Inside the root of a drone's wing lies a locking tongue, which is adjusted once at the factory and then clamped from outside the wing. This part does the clamping. Datum: the tongue's upper face.

- The tongue is 4 mm thick, with three 4.5 mm holes 13 mm apart in a row. Under it lies a 4 mm plate tapped M3 at the same pitch.
- The wing's skin is thin plastic. Its outside is 3 to 7 mm above the datum, and it can have an opening to suit.
- Button-head M3 screws, 5.7 mm across the head, are tightened with a hex key from above.
- Clamp force: at least 1,600 N per screw.
- It may stand up to 15 mm above the skin. It is exposed to rain and to hands.
- 300 a year.

The bar has to carry the screws' force past the skin without touching it. It is 13 mm high, so the heads sit well clear of the plastic and the key has free access. With the 4 mm tongue, an M3 x 20 screw then reaches 3 mm into the tapped plate.

A width of 9 mm covers the tongue's 4.5 mm holes with 2.25 mm of land on each side, and holds the 5.7 mm heads. The length is 44 mm, so the outer screws also have metal beyond them to press with. The screw holes are 3.4 mm.

The ends are fully round. The skin's opening can then be round too, with no corner for a crack to start from. A 0.5 mm chamfer takes the sharp edge off the top, where hands go.

I mill it from 7075, which takes 1,600 N per screw without denting under the heads, and anodise it against the weather.

The model, in CadQuery:

```python
"""Lock bar. Clamps the wing's tongue. With the wing home and the tongue locked, its screws are tightened from outside, which sets the lock without play."""

import cadquery as cq

BAR = (44, 9, 13)
BAR_X = -151
BAR_PITCH = 13


def bar_screws():
    return [BAR_X + k * BAR_PITCH for k in (-1, 0, 1)]


bar = (
    cq.Workplane("XY")
    .slot2D(*BAR[:2])
    .extrude(BAR[2])
    .faces(">Z")
    .edges()
    .chamfer(0.5)
    .faces(">Z")
    .workplane(origin=(0, 0, BAR[2]))
    .pushPoints([(x - BAR_X, 0) for x in bar_screws()])
    .hole(2 * 1.7)
)

result = bar
```
